Behind a robot's travelling head there's an opening to close, and a cable chain to tow. Take heights from the bench and distances from the opening's rear plane. The opening is 115 mm wide and 534.5 mm high at the top, where 9 mm is cut off both corners. Frame plates 1.5 mm inside have M4 threads 48 mm to each side of the middle at 499 mm. The head rides over a beam whose top is at 413 mm.

The chain runs 66 mm behind the opening, is 20 mm wide and 16 mm high, and bends at 50 mm radius; its fixed end rests at 301.5 mm. Its moving end takes two M3 screws, 10 mm apart and 8 mm right of the middle. Allow 10 N in any direction. Three cables enter at 472 mm with their plugs already on. Build rate: 300 a year.

The chain sets the height: 301.5 + 2 × 50 + 16 = 417.5 mm is where its moving end has to hang. That clears the beam by 4.5 mm, so one piece of sheet can close the opening and then fold back over the beam as a tongue. I use 1.5 mm DC01, laser cut, bent and powder coated.

The tongue is 40 mm wide and 78 mm long. With 10 N up or down at 66 mm it sees 660 N mm on 15 mm³, or 44 MPa. Two 4.2 mm holes take press-in nuts for the chain's screws.

The panel is 113.6 mm wide with its top corners cut to match, and has two 4.5 mm screw holes. The cables pass through a 16 mm grommet hole with a 14 mm slot out to the panel's edge, so they slip in sideways and no plug has to come off.

The part in FreeCAD (millimetres):

```python
"""Head back. Closes the overhang; its tongue reaches over the beam and tows the cable chain.

The origin lies in the opening's rear plane, at the middle of its width and level with the tongue's underside, 417.5 above the bench; y runs backward and z up.
"""

import math

import FreeCAD as App
import Part
from FreeCAD import Vector

SHEET = 1.5
BEND_R = 1.5
CLEARANCE = {2.5: 2.9, 3: 3.4, 4: 4.5, 5: 5.5, 6: 6.6}  # ISO 273, medium
CLINCH_HOLE = 4.2
CHAIN_Y = 500
CHAIN_W = 20
CHAIN_END_L = 20
CHAIN_HOLES = [(8, -5), (8, 5)]
GROMMET_HOLE = 16
GROMMET_SLOT = 14
HEAD_GROMMET = (44, 472)
HEAD_HALF = 59
HEAD_Y2 = 434
HEAD_Z1 = 417
HEAD_Z2 = 536
HEAD_CHAMFER = 9
TOP_Z = 492
TOP_T = 14
PRONG_SCREW_X = 48
DOWN = Vector(0, 0, -1)
BACK = Vector(0, 1, 0)
SIDES = (-1, 1)


def at(points, z, shift=(0, 0)):
    return [Vector(x + shift[0], y + shift[1], z) for x, y in points]


def drill(shape, points, way, d, depth):
    """Holes in a face that looks along way."""
    return shape.cut([Part.makeCylinder(d / 2, depth, p, way * -1) for p in points])


def folded(y, z, length, t=SHEET):
    """Section of a bent sheet: up to z behind the panel's front, and back to length."""
    middle = Vector(0, BEND_R, t + BEND_R)
    slant = Vector(0, -math.sqrt(0.5), -math.sqrt(0.5))
    outer = [Vector(0, y, t + BEND_R), middle + slant * (BEND_R + t), Vector(0, BEND_R, 0)]
    inner = [Vector(0, BEND_R, t), middle + slant * BEND_R, Vector(0, y + t, t + BEND_R)]
    top = [Vector(0, y + t, z), Vector(0, y, z)]
    end = [Vector(0, length, 0), Vector(0, length, t)]
    edges = [
        Part.LineSegment(top[1], outer[0]).toShape(),
        Part.Arc(*outer).toShape(),
        Part.LineSegment(outer[2], end[0]).toShape(),
        Part.LineSegment(end[0], end[1]).toShape(),
        Part.LineSegment(end[1], inner[0]).toShape(),
        Part.Arc(*inner).toShape(),
        Part.LineSegment(inner[2], top[0]).toShape(),
        Part.LineSegment(top[0], top[1]).toShape(),
    ]
    return Part.Face(Part.Wire(edges))


ARM_Z = HEAD_Z1 + 0.5

half, high, c = HEAD_HALF - SHEET - 0.7, HEAD_Z2 - SHEET - 0.5 - ARM_Z, HEAD_CHAMFER
outline = [(-half, 5), (half, 5), (half, high - c), (half - c, high), (c - half, high), (-half, high - c), (-half, 5)]
panel = Part.Face(Part.makePolygon([Vector(x, 0, z) for x, z in outline])).extrude(Vector(0, -SHEET, 0))

tongue = folded(-SHEET, 10, CHAIN_Y + CHAIN_W / 2 + 2 - HEAD_Y2)
tongue.translate(Vector(-CHAIN_END_L, 0, 0))
back = panel.fuse(tongue.extrude(Vector(2 * CHAIN_END_L, 0, 0))).removeSplitter()

back = drill(back, [Vector(s * PRONG_SCREW_X, 0, TOP_Z + TOP_T / 2 - ARM_Z) for s in SIDES], BACK, CLEARANCE[4], SHEET)
x, z = HEAD_GROMMET[0], HEAD_GROMMET[1] - ARM_Z
back = drill(back, [Vector(x, 0, z)], BACK, GROMMET_HOLE, SHEET)
back = back.cut(Part.makeBox(half - x, SHEET, GROMMET_SLOT, Vector(x, -SHEET, z - GROMMET_SLOT / 2)))  # cables go in with their plugs on
back = drill(back, at(CHAIN_HOLES, 0, (0, CHAIN_Y - HEAD_Y2)), DOWN, CLINCH_HOLE, SHEET)

result = back.removeSplitter()
Part.show(result)
```
